When an orbital sander lifts off the work, its bearing drags the pad round with about 5 N mm and would spin it up toward 6000 rpm; this part must hold the pad back, yet cost the motor almost nothing. It fits the guard above the pad, a standing cylinder 104 mm outside and 98 mm inside, whose lower edge is 4 mm above the pad's flat top and which is plain for the lowest 8 mm. The pad orbits by 2.5 mm either way, the air is full of sanding dust, a thin spanner has to get past underneath, and 300 a year are needed.

I want a light, steady rub on the pad at a large radius. A soft lip does that: it leans inward at 45°, is about 1 mm thick, and touches at 46 mm radius. It is drawn 0.4 mm longer than the gap, which I estimate presses it on with 1.5 N. With rubber on plastic that brakes a fast-spinning pad with about 40 N mm, eight times the bearing's drag. It doesn't hold the pad quite still: while the pad orbits, most of the rub works against the orbit, and I estimate that the pad creeps round at about 120 rpm, 2% of the motor's speed. Both force and wear are still to be tested.

The rest is a cuff, 5 mm high with a 1.2 mm wall, that stretches over the guard's edge. Its bore is 103.2 mm on 104, so it grips without glue and can be pulled off when worn. A ledge under the guard's edge sets its height.

NBR stands rubbing and oily dust. A two-part mould, parted at the lip's edge and the cuff's top, needs no loose core. The lip also bends aside for the spanner.

CAD program (build123d, mm):

```python
"""Friction ring."""

import math
from functools import cache
from build123d import *

BAND_STRETCH = 0.4
SENSOR_END = -88
FRAME_PLATE = 10
SANDER_MOTOR_LENGTH = 42
MOTOR_PILOT_LENGTH = 2.5
MOTOR_FACE = SENSOR_END - FRAME_PLATE - MOTOR_PILOT_LENGTH - 0.5 - SANDER_MOTOR_LENGTH
SKIRT_TOP = MOTOR_FACE - FRAME_PLATE
SKIRT_D = 104
SKIRT_HEIGHT = 34
SKIRT_WALL = 3
CUFF_HEIGHT, CUFF_WALL, CUFF_LIP_R, CUFF_PRESS = 5, 1.2, 46, 0.4
CRANK_TOP = SKIRT_TOP - SKIRT_WALL - 1
CRANK_END = CRANK_TOP - 29
PAD_TOP = CRANK_END - 5


def chamfered(section):
    """The corners (r, z) of a section; a third number chamfers that corner."""
    points = []
    for before, here, after in zip(section[-1:] + section[:-1], section, section[1:] + section[:1]):
        for other in (before, after) if len(here) > 2 else (None,):
            share = here[2] / math.dist(here[:2], other[:2]) if other else 0
            points.append(tuple(h + (o - h) * share for h, o in zip(here[:2], other or here)))
    return points


def half_section(section):
    with BuildSketch(Plane.XZ, mode=Mode.PRIVATE) as sketch:
        with BuildLine():
            Polyline(*chamfered(section), close=True)
        make_face()
    return sketch.sketch


def noted(part, **features):
    """The part, with the given features stored on it."""
    vars(part).update(features)
    return part


@cache
def make_friction_ring():
    """The pad's brake: a rubber cuff on the standing skirt, whose thin lip presses on the pad with about 1.5 N.
    That brakes a fast-spinning pad with 40 N mm against the bearing's drag of 5, and costs the motor 2.2 N mm.
    z = 0 is the face of the robot's tool flange; the guard's lower edge is at z = -187 and the pad's top at -191"""
    hem, grip, tip = SKIRT_TOP - SKIRT_HEIGHT, SKIRT_D / 2 - BAND_STRETCH, PAD_TOP - CUFF_PRESS
    root = CUFF_LIP_R + hem - 1 - tip
    section = [(grip, hem + CUFF_HEIGHT), (grip, hem), (root - 0.4, hem), (CUFF_LIP_R - 0.7, tip + 0.7), (CUFF_LIP_R, tip), (root, hem - 1),
               (grip + CUFF_WALL, hem - 1), (grip + CUFF_WALL, hem + CUFF_HEIGHT)]
    with BuildPart() as ring:
        revolve(half_section(section), Axis.Z)
    return noted(ring.part, section=section)


result = make_friction_ring()
```
